- A gear shaft runs in two taper roller bearings, each held in a steel bush. This part lies behind one of the bushes and sets the bearings' preload.
- Datum: the bush's axis and the floor of its seat in the cast case.
- Seat: Ø55, flat floor, with a hole of Ø22 in the middle.
- Bush: flat back, and an M20 x 1 stub that passes out through the hole.
- The gap to fill varies from 0.2 to 0.8 with the castings. It is measured before the case is shut.
- The bush is turned on its seat to set gear play, then locked by a nut on its stub.
- Allow 5 kN along the axis. The part lies dry: the bush has a closed floor and an O-ring round it, which keep oil and grease on the bearing's side.
- 3,000 fitted a year.

The fitter measures the gap and picks a thickness, so this is a flat ring in a set from 0.2 to 0.8; it is drawn at 0.5, the middle. Hardened spring-steel strip comes rolled to thickness, which leaves only the outline to cut. One laser program serves the whole set, where grinding solid rings would mean a separate job for each thickness.

The outside is 53.7 in the Ø55 seat, 0.65 clear all round, so the ring lies flat and doesn't climb the corner. The bore is 20.5, which passes the M20 stub. The ring is plain, without tabs, so the bush can turn on it while the play is set.

It bears on the floor between Ø22 and Ø53.7, about 1,880 mm². 5 kN makes under 3 MPa there, so the preload doesn't settle.

The model, in CadQuery:

```python
"""Intermediate shim."""

import cadquery as cq

SHIM = 0.5  # the middle of a set from 0.2 to 0.8; the fitter picks the one that gives a bearing pair its preload

BUSH_OUTSIDE = 55
BUSH_NUT_BORE = 20
outside = BUSH_OUTSIDE - 1
bore = BUSH_NUT_BORE + 0.5

result = cq.Workplane("XY").circle(outside / 2 - 0.15).circle(bore / 2).extrude(SHIM)
```
